Behind a robot's elbow the casting is open, so that the forearm's motor can be drawn out rearward; a cover has to close it against spray and chips. From the elbow's axis, with x forward, y toward the upper arm and z up, the opening's edge lies at x = −31, is 138 mm wide (y = ±69) and reaches from z = 22 up to z = 211. The motor ends at x = −60, with its axis at y = −21, z = 99. The casting fills the side y > 9 below z = 77, right back to x = −80, and across the rest runs its drum, of radius 74 mm about the elbow's axis. Beyond y = −50 a motor housing bulges out, 76 mm round that axis and 41 mm round z = 73. The upper arm swings past at y = 29 and beyond; on its stop it reaches about z = 86 at x = −31, and z = 100 at x = −80. Three bosses on the casting, tapped M4, face rearward: two end at x = −31.5, at y = 12, z = 195 and at y = 50, z = 128, and one ends at x = −69, at y = −22, z = 36. No load acts but a knock. The yearly number is 800.

The cover carries the elbow's rounded shape on to x = −80. With a 3 mm wall that leaves 17 mm behind the motor for its leads.

The drum, the motor housing and the swinging arm cut into its shape. Below z = 77 it stops at about y = 8, beside the casting, which makes it L-shaped from behind; where it comes near the drum it is trimmed to a radius of 75.5 mm. Round the motor housing it leaves about 0.8 mm. Up to z = 94 at the opening's edge, and z = 104 at the rear, its arm side is set back to y = 28 and leans 1° further in toward the rear, so the arm clears it by at least 1 mm.

It is injection-moulded in PC-ABS and draws along x. All faces that lie along x have draft, but for the three screw holes, which are only 3 mm deep; the relief's 1° serves the mould too.

Three M4 screws go in from behind, where a fitter can reach them with the arm in place. Two seat near the opening's edge at the bottom of deep wells, and one low down near the rear face. A 0.5 mm seam takes up the casting's scatter. A bead of liquid gasket, laid in when the cover is fitted, closes it and the gaps at the drum and the motor housing against spray.

CAD program (CadQuery, mm):

```python
"""Elbow rear cover."""

import math
import cadquery as cq

ELBOW_OFFSET = 145
DRAFT = math.tan(math.radians(1.1))
COVER_WALL = 3
SEAM = 0.5
ELBOW_FACE = 28
NOSE_HALF = 66
FLAT_HALF = 40
BEVEL = 26
ELBOW_R, ELBOW_BACK, ELBOW_CORNER, REAR_SEAM, REAR_COVER_LOW, ELBOW_SIDE = 78, -80, 50, -31, 22, 69
EGG_SEAM = -82
EGG_ROOT = (76, 73, 41, 190)
RELIEF_R, RELIEF_HIGH = 85, 104
J3_RING_R = 74
CLEAR = {4: 4.5}
SIDE = cq.Plane.named("XZ")  # outlines in x and z; heights run toward the viewer, along -y
END = cq.Plane.named("YZ")  # outlines in y and z; heights run along x
Y, Z = cq.Vector(0, 1, 0), cq.Vector(0, 0, 1)


def corners(points, radius):
    """The corner circles of a polygon that runs anticlockwise."""
    circles = []
    for k in range(len(points)):
        a, b, c = (cq.Vector(*points[(k + n) % len(points)]) for n in (-1, 0, 1))
        u, v = (b - a).normalized(), (c - b).normalized()
        r = math.copysign(radius, u.cross(v).z)
        centre = b + Z.cross(u + v) * (r / (1 + u.dot(v)))
        circles.append((centre.x, centre.y, r))
    return circles


def spans(circles):
    """A smooth outline round circles (x, y, r), anticlockwise; r is negative in a hollow, and a fourth number is the radius of the flank to the next.
    Gives each line or arc as its start, the outward normals at both ends, and its centre and radius."""
    links = []
    for (x0, y0, r0, *flank), (x1, y1, r1, *_) in zip(circles, circles[1:] + circles[:1]):
        a, b = cq.Vector(x0, y0), cq.Vector(x1, y1)
        gap, u = (b - a).Length, (b - a).normalized()
        if flank:
            da, db = flank[0] - r0, flank[0] - r1
            along = (gap**2 + da**2 - db**2) / (2 * gap)
            centre = a + u * along + Z.cross(u) * math.copysign(math.sqrt(da**2 - along**2), flank[0])
            links.append((a + (a - centre) * (r0 / da), (a - centre) * (1 / da), (b - centre) * (1 / db), centre, flank[0]))
        else:
            lean = (r0 - r1) / gap
            normal = u * lean - Z.cross(u) * math.sqrt(1 - lean**2)
            links.append((a + normal * r0, normal, normal, None, 0))
    out = []
    for (x, y, r, *_), before, link in zip(circles, links[-1:] + links, links):
        out += [(cq.Vector(x, y) + before[2] * r, before[2], link[1], cq.Vector(x, y), r), link]
    return out


def turn_of(n0, n1, r):
    """Degrees through which an arc of an outline turns."""
    angle = math.degrees(math.atan2(n0.cross(n1).z, n0.dot(n1)))
    return angle % 360 if r > 0 else -(-angle % 360)


def outline(circles, inset=0, height=0):
    """The outline as a wire, drawn in by inset."""
    parts, edges = spans(circles), []
    for (start, n0, n1, centre, r), (end, *_) in zip(parts, parts[1:] + parts[:1]):
        a, b = start - n0 * inset + Z * height, end - n1 * inset + Z * height
        if centre is None:
            edges.append(cq.Edge.makeLine(a, b))
        else:
            half = math.radians(turn_of(n0, n1, r) / 2)
            middle = n0 * math.cos(half) + Z.cross(n0) * math.sin(half)
            edges.append(cq.Edge.makeThreePointArc(a, centre + middle * (r - inset) + Z * height, b))
    return cq.Wire.assembleEdges(edges)


def swept(circles, profile, at):
    """A solid whose edge follows profile, rows of (inset, height), all round the outline; a row of four numbers first names a point on an arc."""
    parts, faces = spans(circles), []
    for (start, n0, n1, centre, r), (end, *_) in zip(parts, parts[1:] + parts[:1]):

        def spot(inset, height):
            return start - n0 * inset + Z * height

        for a, b in zip(profile, profile[1:]):
            low, high, corner = spot(*a[-2:]), spot(*b[-2:]), spot(a[-2], b[-1])
            if len(b) == 2:
                edge = cq.Edge.makeLine(low, high)
            else:
                edge = cq.Edge.makeThreePointArc(low, spot(*b[:2]), high)
            # a wedge behind the edge, of which only the outer face is kept
            section = cq.Face.makeFromWires(
                cq.Wire.assembleEdges([edge, cq.Edge.makeLine(high, corner), cq.Edge.makeLine(corner, low)])
            )
            if centre is None:
                wedge = cq.Solid.extrudeLinear(section, end - start)
                halfway = edge.translate((end - start) * 0.5)
            else:
                turn = turn_of(n0, n1, r)
                wedge = cq.Solid.revolve(section, abs(turn), centre, centre + Z * math.copysign(1, r))
                halfway = edge.rotate(centre, centre + Z, turn / 2)
            middle = cq.Vertex.makeVertex(*halfway.positionAt(0.5).toTuple())
            faces.append(min(wedge.Faces(), key=lambda face: face.distance(middle)))
    caps = [cq.Face.makeFromWires(outline(circles, *profile[k][-2:])) for k in (0, -1)]
    solid = cq.Solid.makeSolid(cq.Shell.makeShell(faces + caps)).fix()
    return cq.Workplane(obj=solid.moved(cq.Location(at)))


FAR = 900  # beyond every piece
# where each M4 screw's thread begins, and the way its well opens to the cover's side
REAR_BOLTS = [
    ((REAR_SEAM - SEAM, 12, 195), Z),
    ((REAR_SEAM - SEAM, 50, 128), Y),
    ((-69, -22, 36), None),
]


def bevelled(side, wall=0):
    """The edge of the elbow, from the far side to the near: flat on top, and rounded off to each flat side."""
    top, deep, lean = FLAT_HALF - 0.5 * wall, BEVEL + 0.5 * wall, wall + FLAT_HALF * DRAFT
    mid = ((lean + deep) / 2 - 1.6, (top + side - wall) / 2 + 1.6)
    return [(deep, wall - side), (mid[0], -mid[1], lean, -top), (wall, 0), (lean, top), (*mid, deep, side - wall)]


def elbow_plan():
    """The elbow's outline, closed off ahead of the cover."""
    top = ELBOW_OFFSET + NOSE_HALF
    return [(0, 0, ELBOW_R), (0, top - ELBOW_CORNER, ELBOW_CORNER),
            (ELBOW_BACK + ELBOW_CORNER, top - ELBOW_CORNER, ELBOW_CORNER), (ELBOW_BACK + 60, 30, 60)]


def egg_plan(r, high, crown, flank):
    return [(0, 0, r, flank), (0, high, crown, flank)]


def relief(wall=0):
    """Where the upper arm swings past the elbow's far side."""
    plan = [(0, 0, RELIEF_R), (-80, RELIEF_HIGH - 40, 40), (-300, RELIEF_HIGH - 20, 20), (-300, -150, 20), (250, -150, 20), (250, 0, 20), (130, 70, -40)]
    return swept(plan, [(-wall - 150 * DRAFT, -ELBOW_FACE - 150), (-wall, wall - ELBOW_FACE)], SIDE)


WELL_DEEP, WELL_DRAFT = 170, 2


def wells(r, reach=40, below=0):
    """A drafted well over each screw's seat, drawn out by reach toward the cover's side where it opens there."""
    solids = []
    for (x, y, z), outward in REAR_BOLTS:
        seat = x - COVER_WALL
        if outward:
            at = cq.Plane((seat, y, z), outward, (-1, 0, 0))
            solids.append(swept([(0, 0, r), (reach, 0, r + 0.01)], [(0, -below), (-WELL_DRAFT, WELL_DEEP)], at))
        else:
            cone = cq.Solid.makeCone(r, r + WELL_DRAFT, WELL_DEEP + below, cq.Vector(seat + below, y, z), cq.Vector(-1, 0, 0))
            solids.append(cq.Workplane(obj=cone))
    return solids


def rear_cover_skin(wall=0):
    """The elbow's tail, with draft on the faces that lie along x."""
    back, front = ELBOW_BACK - 5, REAR_SEAM - SEAM + wall
    half_back, half_front = (ELBOW_SIDE - wall - 0.1 + DRAFT * (x - REAR_SEAM) for x in (back, front))
    sides = (
        cq.Workplane("XY")
        .polyline([(back, -half_back), (front, -half_front), (front, half_front), (back, half_back)])
        .close()
        .extrude(FAR, both=True)
    )
    return (
        swept(elbow_plan(), bevelled(ELBOW_SIDE, wall), SIDE)
        .intersect(sides)
        .cut(relief(wall).rotate((REAR_SEAM, ELBOW_FACE, 0), (REAR_SEAM, ELBOW_FACE, 1), 1))
    )


# the room inside, less the wall round each well
hollow = rear_cover_skin(COVER_WALL)
for post in wells(5 + 2.2, below=COVER_WALL):
    hollow = hollow.cut(post)

cover = rear_cover_skin()
for well in wells(5):
    cover = cover.cut(well)

line = [(-90, REAR_COVER_LOW), (9, REAR_COVER_LOW), (9, 77), (90, 77), (90, 230), (-90, 230)]
within = swept(corners(line, 1.5), [(SEAM, ELBOW_BACK - 5), (SEAM + 0.8, REAR_SEAM)], END)
cover = cover.cut(hollow).intersect(within)

# screw holes
for (x, y, z), _ in REAR_BOLTS:
    cover = cover.cut(cq.Workplane("YZ", origin=(x + 1, y, z)).circle(CLEAR[4] / 2).extrude(-(COVER_WALL + 2)))

ring = cq.Workplane("XZ").circle(J3_RING_R + 1.5).extrude(FAR, both=True)
egg = swept(egg_plan(*EGG_ROOT), [(-1.5, 34), (-0.6, -EGG_SEAM)], SIDE)

result = cover.cut(ring).cut(egg)
```
